Our robot hangs from the ceiling by a head that four flat ribs join to the column below. Two of the four are this plain kind. Measure radii from the robot's axis and heights from the underside of the column's cap.

- Cap: 1.5 mm thick, with a diagonal slot 2.7 mm wide, open from 12 mm radius outward. The rib enters from outside and is glued.
- Head: a lug with a slot 2.8 mm wide, from 6.5 mm radius outward and from 124.5 to 135 mm high. A 2 mm screw crosses it at radius 13 mm, height 129.5 mm.
- Between them sits a round board of 28 mm radius at 110.5 to 112.1 mm, with leads and a moving lever about it.

The hanging load is 80 N over four ribs, so 20 N each. Make 20 a year.

A straight rib would run through the round board, so this one bows out to 47.5 mm radius. That bow sets the stress. At its widest the rib is 7 mm wide, with its middle 31.5 mm outside the line between the joints. The 20 N load gives 20 × 31.5 / (2.5 × 7² / 6) = 31 MPa, which phenolic laminate 2.5 mm thick carries with a good margin. It is light and is routed from sheet with its curves in one pass.

At the foot, a 1.7 mm slot runs in from the inner edge to 12 mm radius and meets the cap's slot in a half lap. Each piece grips the other, so the glue isn't the only thing that holds the load.

At the top the rib thickens to 10 mm, fills the lug's height and ends at 6.5 mm radius. A 2.2 mm hole takes the screw.

CAD program (build123d, mm):

```python
"""Hoop rib."""

from math import sqrt
from build123d import *

THIN, THICK = 1.5, 2.5
SLOT_PLAY = 0.2  # room for the sheet's scatter and the epoxy in a slot
TAP_CLEAR = 2.2
CAP_Z = 375.5
HOOP_Z, HOOP_R, RIB_W, NECK_Z, NECK_H, NECK_R = 468, 47.5, 7, 510, 10, 6.5
RIB_OUTER_BEND, RIB_INNER_BEND = 105, 86
RIB_FOOT, RIB_FOOT_Z, RIB_LAP = (3, 19), 369, 12
RIB_SCREW = (13, 505)


def rib_outline():
    """x is the radius and y the height above the ground under the robot's legs: the cap's underside is at CAP_Z, so take 375.5 off for the brief's heights."""
    inner_r, outer_top, inner_top = HOOP_R - RIB_W, NECK_Z - HOOP_Z, NECK_Z - NECK_H - HOOP_Z

    def drop(bend, step):
        return HOOP_Z - sqrt(bend ** 2 - (bend - step) ** 2)

    outer_low = (RIB_FOOT[1], drop(RIB_OUTER_BEND, HOOP_R - RIB_FOOT[1]))
    inner_low = (RIB_FOOT[0], drop(RIB_INNER_BEND, inner_r - RIB_FOOT[0]))
    with BuildSketch() as rib:
        with BuildLine():
            Polyline(inner_low, (RIB_FOOT[0], RIB_FOOT_Z), (RIB_FOOT[1], RIB_FOOT_Z), outer_low)
            TangentArc((HOOP_R, HOOP_Z), outer_low, tangent=(0, -1))
            TangentArc((inner_r, HOOP_Z), inner_low, tangent=(0, -1))
            CenterArc((HOOP_R - outer_top, HOOP_Z), outer_top, 0, 90)
            CenterArc((inner_r - inner_top, HOOP_Z), inner_top, 0, 90)
            Polyline((HOOP_R - outer_top, NECK_Z), (0, NECK_Z), (0, NECK_Z - NECK_H), (inner_r - inner_top, NECK_Z - NECK_H))
        make_face()
        with Locations((0, NECK_Z)):
            Rectangle(2 * NECK_R, 3 * NECK_H, mode=Mode.SUBTRACT)
        with Locations((0, CAP_Z + THIN / 2)):  # half lap with the cap
            SlotCenterToCenter(2 * RIB_LAP, THIN + SLOT_PLAY, mode=Mode.SUBTRACT)
    return rib.sketch


outline = rib_outline()
with BuildPart() as rib:
    extrude(outline, amount=THICK)
    with Locations(RIB_SCREW):
        Hole(TAP_CLEAR / 2)

result = rib.part
```
